- This is the fixed outer body of a manual lens, gripped when mounting it. Axial sizes z run forward from the camera flange; angles run anticlockwise from the index, seen from the front.
- Mount ring: 52 mm across, face at z 3, pilot 43.14 mm to z 3.8; five M1.6 screws on 23.4 mm radius at 0°, ±45°, ±135°, reaching z 6.1.
- Rotating sleeve: M43 x 0.75 at z 5.7–11.5, advancing 0.375 mm.
- Guide key at 180°: 1 mm thick, front face z 5.1, 10.4 mm wide; two M1.6 screws at 23 mm radius, ±3.5 mm.
- Focus ring: 45.5 mm bore from z 10.2. Its 3 mm wide stop lug spans radius 21.53–22.75 mm and z 12.8–16.2, with 0.75 mm root radii. It turns from 90° to 270°, and must stop there against 2 N m.
- A 4 mm red mounting mark at 60°; a depth-of-field scale.
- Outdoor use; 6,000 a year.

Light weight and a hard black surface suit a part held in the hand, so this is aluminium 6061-T6, turned, milled and anodised.

The body is 51.2 mm across, just inside the mount ring. Ahead of z 10 only a 1 mm thick lip continues, 45.2 mm across, under the focus ring. It covers the joint against dust and carries the stops.

Half the lip is milled away down to z 12.4, leaving two shoulders half a turn apart. Beyond 21.9 mm radius they are bevelled to clear the lug's root. The remaining contact is about 0.35 x 2.7 mm at the far end of travel: 92 N gives roughly 100 MPa, well below the alloy's yield.

The key lies in a pocket open to the rear, which the mount ring then closes. Sixty shallow flutes in two groups give grip and leave the scale plain. The mark has a flat seat with a hole for a stud.

CAD program (FreeCAD, mm):

```python
"""Barrel."""

from math import cos, degrees, radians, sin, tan

import FreeCAD as App
import Part
from FreeCAD import Vector

EDGE = 0.2  # chamfer
RIB_CUTTER, RIB_DEPTH = 1.5, 0.2
SCREW_D = 1.6
FLANGE_T = 3
LATCH_AT = 90
LOCK_TURN = 30  # from entering the camera to latching
FLANGE_SCREWS = [0, 45, -45, 135, -135]
FLANGE_SCREW_R = 23.4
FLANGE_HOLE_L = 4.4
PILOT_R = 21.6
BARREL_R, BARREL_Z = 25.6, 10
BARREL_RIBS = [side * (50 + k * 2.75) for side in (1, -1) for k in range(30)]
TICKS = [2.9, 6.2, 8.7, 12.5, 17.3, 25]  # depth of field at f/2 and f/4 to f/16, each side of the index
TICK_Z, TICK_L, TICK_DEPTH, TICK_FLANK, INDEX_W = 7.4, 2, 0.3, 30, 1.2
DOT_Z, DOT_D, DOT_H, DOT_SEAT, STUD_D, STUD_L = 6.5, 4, 1.4, 25.2, 2, 1.5  # mounting dot
DOT_AT = LATCH_AT - LOCK_TURN  # it faces the camera's latch button as the lens enters
LIP_R, LIP_Z = 22.6, 15.9  # carries the fixed thread and the stop shoulders
FIXED_R = 21.5
FIXED_Z = (5.7, 11.5)
STOP_AT = 90
STOP_W = 3
STOP_FLOOR = 12.4
STOP_LAND = 21.9
KEY_AT = 180
KEY_Z = 4.1
KEY_T = 1
KEY_SCREW_R = 23
KEY_SCREW_Y = 3.5
KEY_HOLE_L = 3.9
KEY_EAR = 1.7
KEY_CORNER = 1.5

ORIGIN = Vector(0, 0, 0)
X_AXIS = Vector(1, 0, 0)
Z_AXIS = Vector(0, 0, 1)


def polar(r, angle):
    return r * cos(radians(angle)), r * sin(radians(angle))


def polygon(points):
    return Part.Face(Part.makePolygon(points + points[:1]))


def flutes(r, angles, z0, z1):
    return Part.makeCompound([
        Part.makeCylinder(RIB_CUTTER / 2, z1 - z0, Vector(*polar(r - RIB_DEPTH + RIB_CUTTER / 2, a), z0))
        for a in angles
    ])


def engraving():
    """The barrel's ticks and index, as strokes between points (angle, z)."""
    top = TICK_Z + TICK_L
    ticks = [((side * a, TICK_Z), (side * a, top)) for a in TICKS for side in (1, -1)]
    arrow = [((side * degrees(INDEX_W / 2 / BARREL_R), TICK_Z), (0, top)) for side in (1, -1)]
    return ticks + arrow + [((-TICKS[0], TICK_Z), (TICKS[0], TICK_Z))]


def groove(start, end, deep):
    """A round-ended V cutter from start to end, narrowing towards -x."""
    along = end - start
    side = (-X_AXIS).cross(along).normalize() * (deep * tan(radians(TICK_FLANK)))
    floor = X_AXIS * (-0.95 * deep)
    tip = floor + side * 0.05
    middle = polygon([start + side, start + tip, start + floor - side * 0.05, start - side]).extrude(along)
    half = polygon([start, start + side, start + tip, start + floor])
    first = half.revolve(start, -X_AXIS, 180)
    last = half.translated(along).revolve(end, X_AXIS, 180)
    return middle.multiFuse([first, last]).removeSplitter()


profile = [
    (PILOT_R, FLANGE_T + EDGE), (PILOT_R + EDGE, FLANGE_T),
    (BARREL_R - EDGE, FLANGE_T), (BARREL_R, FLANGE_T + EDGE),
    (BARREL_R, BARREL_Z - EDGE), (BARREL_R - EDGE, BARREL_Z),
    (LIP_R, BARREL_Z), (LIP_R, LIP_Z), (PILOT_R, LIP_Z),
    (PILOT_R, FIXED_Z[1] + 0.5), (FIXED_R, FIXED_Z[1] + 0.5),
    (FIXED_R, FIXED_Z[0]), (PILOT_R, FIXED_Z[0] - 0.1),
]
barrel = polygon([Vector(-r, 0, z) for r, z in profile]).revolve(ORIGIN, Z_AXIS, 360)

# neighbouring cutters overlap, so every other flute is cut at a time
for ribs in (BARREL_RIBS[::2], BARREL_RIBS[1::2]):
    barrel = barrel.cut(flutes(BARREL_R, ribs, FLANGE_T, BARREL_Z))

# half a turn of the lip is cut away for the stop lug, and the shoulders are bevelled to clear its root
stop_outline = [
    (STOP_LAND, 0), (STOP_LAND + 3, -3), (BARREL_R, BARREL_R),
    (-BARREL_R, BARREL_R), (-STOP_LAND - 3, -3), (-STOP_LAND, 0),
]
stop = polygon([Vector(x, y - STOP_W / 2, STOP_FLOOR) for x, y in stop_outline])
stop = stop.extrude(Vector(0, 0, LIP_Z - STOP_FLOOR)).rotated(ORIGIN, Z_AXIS, STOP_AT)
barrel = barrel.cut(stop)

key_l, key_w = 4 * KEY_EAR + 0.2, 2 * (KEY_SCREW_Y + KEY_EAR) + 0.2
key_pocket = Part.makeBox(
    key_l, key_w, KEY_Z + KEY_T - FLANGE_T,
    Vector(KEY_SCREW_R - KEY_EAR - key_l / 2, -key_w / 2, FLANGE_T),
)
key_pocket = key_pocket.makeFillet(KEY_CORNER, [e for e in key_pocket.Edges if e.BoundBox.ZLength > 1])
barrel = barrel.cut(key_pocket.rotated(ORIGIN, Z_AXIS, KEY_AT))

flange_holes = Part.makeCompound([
    Part.makeCylinder(SCREW_D / 2, FLANGE_HOLE_L, Vector(*polar(FLANGE_SCREW_R, a), FLANGE_T))
    for a in FLANGE_SCREWS
])
key_holes = Part.makeCompound([
    Part.makeCylinder(SCREW_D / 2, KEY_HOLE_L, Vector(KEY_SCREW_R, y, KEY_Z + KEY_T))
    for y in (KEY_SCREW_Y, -KEY_SCREW_Y)
]).rotated(ORIGIN, Z_AXIS, KEY_AT)
barrel = barrel.cut(flange_holes).cut(key_holes)

dot_seat = Vector(*polar(DOT_SEAT, DOT_AT), DOT_Z)
outward = Vector(*polar(1, DOT_AT), 0)
barrel = barrel.cut(Part.makeCylinder(DOT_D / 2, DOT_H, dot_seat, outward))
barrel = barrel.cut(Part.makeCylinder(STUD_D / 2, STUD_L + 0.2, dot_seat, -outward))

for (a0, z0), (a1, z1) in engraving():
    (x0, y0), (x1, y1), deep = polar(BARREL_R, a0), polar(BARREL_R, a1), 2 * TICK_DEPTH
    stroke = groove(Vector(x0 + TICK_DEPTH, y0, z0), Vector(x0 + TICK_DEPTH, y1, z1), deep)
    barrel = barrel.cut(stroke)

result = barrel.removeSplitter()
Part.show(result)
```
